- Carries battery and controller inside a cloth pack on an exoskeleton's pelvis frame.
- Datum: centre of the pack's front, x across, y up, z rearward. Inside, the pack is 296 x 232 mm with 26 mm corner radii.
- Frame posts, M6: (±45, 0) and (±45, 44).
- Battery: 136 x 102 x 76 mm, 1.9 kg, standing at the bottom behind 4 mm of foam.
- Controller board: 200 x 90 mm, centred at y = 63, on six standoffs with 4.2 mm shanks at x = 0 and ±95, y = 23 and 103.
- M12 cable glands in front: (±100, -84) and (±100, -56).
- From below, at (x, z): M12 gland (98, 46), 8 mm charge jack (-98, 30), rocker switch 19 x 12.7 mm (-98, 62).
- 5 a year.

The parts ask for an upright face and a floor, so one bend is enough: a wall for board, posts and glands, and a shelf for the battery. I use 2 mm 5052-H32, laser-cut with every opening in the blank and bent to a 2 mm inside radius.

The width is 240 mm because the pack's bottom corners begin to curve 122 mm from the middle. A wider shelf would lift off the pack's floor. The wall is 226 mm high and reaches past the board's top standoffs. The shelf ends at z = 84, level with the back of the battery.

The battery's 19 N acts some 42 mm from the wall. That is 0.8 N m on the bend, or 5 MPa, so stumbles are no concern. Gland, jack and switch sit in the shelf beside the battery and face down, where a hand finds them and dust doesn't settle.

CAD program (build123d, mm):

```python
"""Pack tray. Wall for the board and the glands, shelf for the battery."""

import math
from build123d import *

PIVOT_Z = 36
POSTS = [(x, y) for y in (-4, 40) for x in (-45, 45)]
PACK_H = 236
PACK_Z = 32
CLOTH_T = 2
PACK_POSTS = [(x, y + PIVOT_Z - PACK_Z) for x, y in POSTS]
TRAY_W, TRAY_T, TRAY_R, TRAY_TOP, TRAY_SHELF = 240, 2, 2, 110, 84
TRAY_FLOOR = CLOTH_T - PACK_H / 2
GLANDS = [(x, y) for x in (100, -100) for y in (-84, -56)]
GLAND_HOLE = 12.2
TETHER_AT, MAIN_SWITCH_AT, JACK_AT = (98, 46), (-98, 62), (-98, 30)  # on the shelf: x, z
MAIN_SWITCH_HOLE = (19.2, 12.9)
JACK_HOLE = 8.2
BOARD_Y = 63
STANDOFF_D = 4.2
BOARD_HOLES = [(x, y) for y in (-40, 40) for x in (-95, 0, 95)]
UP, DOWN = (0, 0, 1), (0, 0, -1)
CLEAR = {3: 3.4, 4: 4.5, 5: 5.5, 6: 6.6, 8: 9, 10: 11}


def polar(r, angle):
    return r * math.cos(math.radians(angle)), r * math.sin(math.radians(angle))


def hole(at, d, depth, way=DOWN):
    add(Solid.make_cylinder(d / 2, depth, Plane(at, z_dir=way)), mode=Mode.SUBTRACT)


def band(path, thickness):
    """The edge view of a bent strip. path: start, heading, then lengths and (inside radius, degrees) bends; the strip lies to the right."""
    at, heading, steps = Vector(path[0]), path[1], path[2]
    right = lambda h: Vector(polar(1, h - 90))
    left_side, right_side, first = [], [], (at, at + right(heading) * thickness)
    for step in steps:
        if isinstance(step, tuple):
            r = step[0] if step[1] > 0 else -step[0] - thickness
            centre, headings = at - right(heading) * r, [heading + step[1] * k / 2 for k in range(3)]
            for side, radius in ((left_side, r), (right_side, r + thickness)):
                side.append(Edge.make_three_point_arc(*(centre + right(h) * radius for h in headings)))
            heading = headings[-1]
            at = centre + right(heading) * r
        else:
            end = at + Vector(polar(step, heading))
            left_side.append(Edge.make_line(at, end))
            right_side.append(Edge.make_line(at + right(heading) * thickness, end + right(heading) * thickness))
            at = end
    return Face(Wire([*left_side, Edge.make_line(at, at + right(heading) * thickness), *right_side, Edge.make_line(*first)]))


SIDE_VIEW = Plane((0, 0, 0), x_dir=(0, 0, 1), z_dir=(-1, 0, 0))  # across the pack: rearward, up
TRAY = ((CLOTH_T + TRAY_T, TRAY_TOP), -90, [TRAY_TOP - TRAY_FLOOR - TRAY_T - TRAY_R, (TRAY_R, 90), TRAY_SHELF - CLOTH_T - TRAY_T - TRAY_R])
TRAY_STANDOFFS = [(x, y + BOARD_Y) for x, y in BOARD_HOLES]
TRAY_HOLES, SHELF_HOLES = [(PACK_POSTS, CLEAR[6]), (GLANDS, GLAND_HOLE), (TRAY_STANDOFFS, STANDOFF_D)], [(TETHER_AT, GLAND_HOLE), (JACK_AT, JACK_HOLE)]

with BuildPart() as p:
    extrude(SIDE_VIEW * band(TRAY, TRAY_T), TRAY_W / 2, both=True)
    for places, d in TRAY_HOLES:
        for at in places:
            hole((*at, CLOTH_T), d, TRAY_T, UP)
    with BuildSketch(Plane.XZ.offset(-TRAY_FLOOR)):
        for at, d in SHELF_HOLES:
            with Locations(at):
                Circle(d / 2)
        with Locations(MAIN_SWITCH_AT):
            Rectangle(*MAIN_SWITCH_HOLE)
    extrude(amount=-TRAY_T, mode=Mode.SUBTRACT)

result = p.part
```
